- Visible cover of a round floor robot; lifted off by hand, without tools, to reach the dust bin.
- Datum: robot centre, on the deck's top face; y rearward, z up.
- In front, a bumper lip surrounds it: inner radius 168 at the foot. The bumper moves 3.5 rearward. Behind y = 22, a fixed rim of radius 171.5.
- Sensor turret: 81.2 across at (0, 72), passing through.
- Button: 29 across at (0, −150), standing 12.5 up, pressed by 0.7.
- Below it: bin 3.8 high within x ±84.5, y −76 to 32; two domes 3.4 high at (±26, 146); three ears of the turret, 7 wide and 3.8 high with their screws, at (0, 118) and (±39, 48).
- Deck magnets: 6 × 3, flush, at (±108, −102) and (±116, 104).
- The deck has a finger dish 28 wide at the tail.
- Height available: 9.
- Quantity: 50,000 a year.

The bumper sets the front outline. Its lip can come back 3.5 mm from a radius of 168, so the lid's front radius is 164.5 mm. Behind y = 22 nothing moves, and the radius grows to 169.5.

The part is an ABS injection moulding. It is 8 mm high, with a 2.2 mm plate and a skirt 2 mm thick that stands on the deck. That leaves 5.8 mm inside, enough for the bin, the domes and the turret's ears. Stiffening ribs, 3 mm deep, run beside and in front of the bin, never over it.

Four posts carry magnets that meet those in the deck, so the lid locates itself and lifts off. A notch in the tail's skirt lets a finger in from the dish.

The turret's hole is 82.5 mm wide, and the button's opening runs out to the front edge. Two slots of 36 × 6 mm and a shallow oval groove lie near the turret.

The model, in CadQuery:

```python
"""Top lid. The origin is the robot's centre on the ground: the deck's top face, the brief's datum, lies at z = 81."""

from math import radians, tan
import cadquery as cq

DRAFT, SHUT_OFF = 0.6, 4  # lean of walls, and of edges along which the mould's halves shut on each other
COVE = 1.1
GLUED = 0.12
WALL = 2.2
DECK_Z = 78.8
TOP_Z = 89
DECK_TOP = DECK_Z + WALL
SEAM_Y = 18
SEAM_GAP = 4
LID_R, LID_REAR_R = 164.5, 169.5
TURRET = (0, 72)
TURRET_D = 76
BUTTON = (0, -150)
BUTTON_D = 29
LID_SLOT, LID_SLOT_Y, LID_MARK = (46, 82, 6), 58, (40, 38)
NOTCH_HALF = 14
NOTCH_Y = 159.5
LID_MAGNETS, MAGNET = [(108, -102), (116, 104)], (6, 3)


def both(*spots):
    """The spots and their mirror images across x = 0."""
    return [(side * x, *rest) for x, *rest in spots for side in (1, -1)]


def spread(z, lean=DRAFT):
    """How far a drafted wall moves over a height."""
    return z * tan(radians(lean))


def frustum(r, top):
    """A round block on the deck that narrows by the draft on its way up."""
    return (
        cq.Workplane("YZ")
        .polyline([(0, DECK_TOP), (r, DECK_TOP), (r - spread(top - DECK_TOP), top), (0, top)])
        .close()
        .revolve(360, (0, 0, 0), (0, 1, 0))
    )


def tile(w, h, r, z0, z1, spots):
    """Upright blocks with rounded corners."""
    return (
        cq.Workplane("XY", origin=(0, 0, z0))
        .pushPoints(spots)
        .rect(w, h)
        .extrude(z1 - z0)
        .edges("|Z")
        .fillet(r)
    )


REAR_START = SEAM_Y + SEAM_GAP


def body(front, rear, y, top):
    """Two drafted half discs that meet at y."""
    behind = (
        cq.Workplane("YZ")
        .polyline([(y, DECK_TOP), (200, DECK_TOP), (200, top), (y + spread(top - DECK_TOP), top)])
        .close()
        .extrude(200, both=True)
    )
    rear_half = frustum(rear, top).rotate((0, 0, 0), (0, 0, 1), 180).intersect(behind)
    return frustum(front, top).union(rear_half)


under, magnets = TOP_Z - WALL, both(*LID_MAGNETS)

part = body(LID_R, LID_REAR_R, REAR_START, TOP_Z).faces(">Z").edges("%CIRCLE").fillet(1)
part = part.cut(body(LID_R - 2, LID_REAR_R - 2, REAR_START + 2, under))
part = part.faces("|Z").faces(">Z[-2]").edges("%CIRCLE").fillet(COVE)

ribs = (
    cq.Workplane("XY", origin=(0, 0, under - 3))
    .pushPoints([(0, y + 0.65) for y in (-122, -84)])
    .rect(340, 1.3)
    .extrude(3)
    .pushPoints([(92, 0), (-92, 0)])
    .rect(1.3, 340)
    .extrude(3)
)
part = part.union(ribs.intersect(cq.Workplane("XY", origin=(0, 0, under - 3)).circle(LID_R - 1).extrude(3)))

# Magnet posts: a pocket with a lead-in chamfer, and a narrower hole above it
post_r, magnet_r, hole_r = (MAGNET[0] + 3) / 2, (MAGNET[0] + GLUED) / 2, (MAGNET[0] - 1.5) / 2
post = (
    cq.Workplane("XZ")
    .polyline([
        (hole_r, under),
        (post_r, under),
        (post_r - spread(under - DECK_TOP), DECK_TOP),
        (magnet_r + 0.3, DECK_TOP),
        (magnet_r, DECK_TOP + 0.3),
        (magnet_r, DECK_TOP + MAGNET[1]),
        (hole_r, DECK_TOP + MAGNET[1]),
    ])
    .close()
    .revolve(360, (0, 0, 0), (0, 1, 0))
)
for x, y in magnets:
    part = part.union(post.translate((x, y, 0)))

# In the skirt: at the tail for a finger, and in front for the button
lid_notches = (
    cq.Workplane("XY", origin=(0, 0, DECK_TOP))
    .moveTo(0, (NOTCH_Y + 250) / 2)
    .rect(2 * NOTCH_HALF, 250 - NOTCH_Y)
    .moveTo(0, (5 - LID_R - 250) / 2)
    .rect(21, 255 - LID_R)
    .extrude(under - DECK_TOP, taper=SHUT_OFF)
)
part = part.cut(lid_notches)

turret_hole = frustum((TURRET_D + 6.5) / 2, TOP_Z).translate((*TURRET, 0))
button_hole = frustum((BUTTON_D + 1.4) / 2, TOP_Z).translate((*BUTTON, 0))
button_gap = (
    cq.Workplane("XY", origin=(0, -LID_R, DECK_TOP))
    .rect(20, 20)
    .extrude(TOP_Z - DECK_TOP, taper=DRAFT)
)
part = part.cut(turret_hole).cut(button_hole.union(button_gap))

slot_x = (LID_SLOT[0] + LID_SLOT[1]) / 2
part = part.cut(
    tile(LID_SLOT[1] - LID_SLOT[0], LID_SLOT[2], 1.5, under, TOP_Z, both((slot_x, LID_SLOT_Y)))
)

# the oval seam beside the turret
oval = tile(26, 17, 7, TOP_Z - 0.4, TOP_Z, [LID_MARK]).cut(
    tile(23.6, 14.6, 5.8, TOP_Z - 0.4, TOP_Z, [LID_MARK])
)
part = part.cut(oval)

result = part
```
